A 2.85 kg transformer hooks on one lip of a 35 x 7.5 rail; your part slides in behind the other lip and holds it. Datum: panel side of the foot z = 0, unit centre x = y = 0.

The steel seat above has its underside at z = 4.5. The rail lip, 1 mm thick, lies against it with its edge at y = 13.65 at most. Two fixed guides run from y = 15.65 to 26.15. Their upper faces are at z = 2.2, their tips at x ±14.3, and there is 33 mm between their steps. A fixed tab, 5 mm wide, has its front face at y = 30.2 and hangs down to z = 1.5. A spring of 2.5 mm diameter, 11 mm long as fitted and 7 mm at least, bears on it.

The part must go in without tools and stay there, give way when the lip is pressed on, and release by screwdriver from the rear, beyond y = 33. It holds 34 N. We need 20,000 a year in dry air at 40 °C.

PA6 slides on zinc without grease and bends enough to snap in, so the catch and its retaining arms are one moulding with a straight pull.

The nose ends at y = 11.65, up to 2 mm past the lip's edge. A 45 degree slope under it turns the pressure of the lip into backward motion. The travel is 3.2 mm, which clears the lip by 1.2 mm. The nose's top falls slightly toward the tip, so it finds its way under the lip.

Wings 32.4 mm wide ride on the guides. Behind them, two arms, 10 mm long and 1.6 mm thick, carry 1 mm barbs. Passing the guide tips bends each arm by 0.7 mm, a strain of 1.5 x 1.6 x 0.7 / 10² = 1.7%.

The spring lies in a channel. Behind it a wider way, open at the tail, lets the fixed tab pick up the spring during insertion; the step between them stops the travel. An 8 x 2.5 mm slot in the tail takes the screwdriver.

The model, in build123d:

```python
"""Rail latch."""

from build123d import *

SEAT_Z = 4.5
NOTCH_Y = 29
RAIL_Y, RAIL_RECESS, RAIL_SLOT, RAIL_REACH = -4, 35.3, 1.2, 2
RAIL_REAR = RAIL_Y + RAIL_RECESS / 2
TAB_R = 1.2  # inside radius of hooks, guides and keeper
GUIDE_W = 10.5
GUIDE_Y = RAIL_REAR + RAIL_REACH + GUIDE_W / 2  # leaves room for the rail's free lip while the other slides under the hooks
KEEPER_W = 5
KEEPER_Y = NOTCH_Y + TAB_R
LATCH_W, LATCH_END, LATCH_Z, LATCH_TOP = 28, 39.5, 0.5, SEAT_Z - 0.15
LATCH_NOSE, LATCH_TRAVEL = RAIL_REAR - RAIL_REACH, 3.2
NOSE_Z, NOSE_LAND = SEAT_Z - RAIL_SLOT - 0.25, 0.3  # the nose's top falls toward its tip, to find its way under the lip
WING_W, WING_T, TAIL_Y, TAIL_TOP = 32.4, 2, 33, 3.3
CATCH_Y, CATCH_L, CATCH_T, CATCH_GAP = GUIDE_Y + GUIDE_W / 2, 10, 1.6, 1.2  # the barbed arms
CATCH_BARB, CATCH_RAMP = 1, 3
PRY_W, PRY_L, PRY_Y, LATCH_FLOOR = 8, 2.5, 35.5, 1.3  # screwdriver slot and pocket floor
SPRING_D = 2.5
SPRING_L = 11
SPRING_END = KEEPER_Y - 0.1
SPRING_Y = SPRING_END - SPRING_L


def span(x0, x1, y0, y1):
    """Corners of a rectangle."""
    return [(x0, y0), (x1, y0), (x1, y1), (x0, y1)]


def outline(points):
    """Face inside these corners, whichever way round they run."""
    face = Face(Wire.make_polygon(points))
    return face if face.normal_at().Z > 0 else -face


side, ramp, stop = LATCH_W / 2, NOSE_Z - NOSE_LAND - LATCH_Z, KEEPER_Y - LATCH_TRAVEL
arm, wing_end = side - CATCH_T, CATCH_Y - CATCH_GAP
with BuildPart() as latch:
    with BuildSketch(Plane.YZ):
        add(outline([(LATCH_NOSE, NOSE_Z), (LATCH_NOSE, LATCH_Z + ramp), (LATCH_NOSE + ramp, LATCH_Z), (LATCH_END, LATCH_Z), (LATCH_END, TAIL_TOP),
                     (TAIL_Y, TAIL_TOP), (TAIL_Y - 1, LATCH_TOP), (RAIL_REAR, LATCH_TOP), (RAIL_REAR, SEAT_Z - RAIL_SLOT)]))
    extrude(amount=side, both=True)
    fillet(latch.edges().filter_by(Axis.Z).group_by(Axis.Y)[-1], 1.5)
    with BuildSketch(Plane.XY.offset(LATCH_TOP)):
        add(outline(span(-WING_W / 2, WING_W / 2, RAIL_REAR, wing_end)))
    extrude(amount=-WING_T)
    with BuildSketch(Plane.XY.offset(LATCH_Z)):
        add(outline([(side, CATCH_Y), (side + CATCH_BARB, CATCH_Y), (side + CATCH_BARB, CATCH_Y + 0.5), (side, CATCH_Y + 0.5 + CATCH_RAMP)]))
        mirror(about=Plane.YZ)
    extrude(amount=TAIL_TOP - LATCH_Z)
    # Spring channel; behind it the keeper's way, open at the tail, so that the keeper picks up the spring as the latch goes in
    with BuildSketch(Plane.XY.offset(LATCH_TOP)):
        add(outline(span(0, SPRING_D / 2 + 0.2, SPRING_Y, stop)))
        add(outline(span(0, KEEPER_W / 2 + 0.4, stop, LATCH_END)))
        add(outline(span(KEEPER_W / 2 + 2, arm - CATCH_GAP - 1.5, RAIL_REAR + 2, TAIL_Y - 1.5)))
        mirror(about=Plane.YZ)
    extrude(amount=LATCH_FLOOR - LATCH_TOP, mode=Mode.SUBTRACT)
    chamfer([e for e in latch.edges().filter_by(Axis.X).group_by(Axis.Z)[-1] if abs(e.center().Y - stop) < 0.01], 0.7)
    # Slots that free the barbed arms, and one for the screwdriver
    with BuildSketch():
        add(outline(span(arm - CATCH_GAP, arm, wing_end, CATCH_Y + CATCH_L)))
        add(outline(span(arm, side, wing_end, CATCH_Y)))
        mirror(about=Plane.YZ)
        with Locations((0, PRY_Y)):
            RectangleRounded(PRY_W, PRY_L, 0.5)
    extrude(amount=LATCH_TOP, mode=Mode.SUBTRACT)

result = latch.part
```
